- A glowing eye in the dark face of a restaurant robot. Guests should see an even patch of light, not the lamps behind it.
- Face: a smoked polycarbonate window, 2.5 mm thick, with an opening of 72.5 × 44.5 mm and corners of 6.25 mm. The front should be flush for wiping.
- Light: six small blue LEDs on a board about 22 mm behind the face's front skin.
- The face is assembled on the bench, from behind.
- Load: a child's finger, a damp cloth.
- Quantity: 4,000 a year.

An even glow needs a scattering material and some distance from the lamps. The board's place gives the distance, so the eye is a simple cap in milky polycarbonate, which also bonds well to a face of the same plastic.

The cap is 72 × 44 mm, with 0.25 mm of play a side where it enters the opening, and stands 2.5 mm proud of its flange, flush with the face. The flange is 82 × 54 mm and 2 mm thick. It gives a bonding strip almost 5 mm wide all round, hidden behind the smoked window.

The back is hollowed, so that the lit skin is 2 mm thick, except in a rim 2 mm wide round its edge, which is 4.5 mm deep and may look a little dimmer. A solid block of 4.5 mm would sink in the middle and dim the light. All sides have 2° of draft toward the front, which frees the cap from the mould and guides it into the opening. The shape is symmetrical, so the same part serves left and right.

CAD program (build123d, mm):

```python
"""Eye. A milky diffuser, bonded behind the face by its flange."""

from build123d import *

FACE_T = 2.5
EYE_W = 72
EYE_H = 44


def pad(plane, w, h, r, length, draft=0.0):
    """A rounded rectangle raised from a plane; it narrows by the draft."""
    with BuildPart() as body:
        with BuildSketch(plane):
            RectangleRounded(w, h, r) if r else Rectangle(w, h)
        extrude(amount=length, taper=draft)
    return body.part


with BuildPart() as eye:
    add(pad(Plane.XY.offset(-2), EYE_W + 10, EYE_H + 10, 9, 2, 2))
    add(pad(Plane.XY, EYE_W, EYE_H, 6, FACE_T, 2))
    add(pad(Plane.XY.offset(-2), EYE_W - 4, EYE_H - 4, 4, FACE_T, 2), mode=Mode.SUBTRACT)

result = eye.part
```
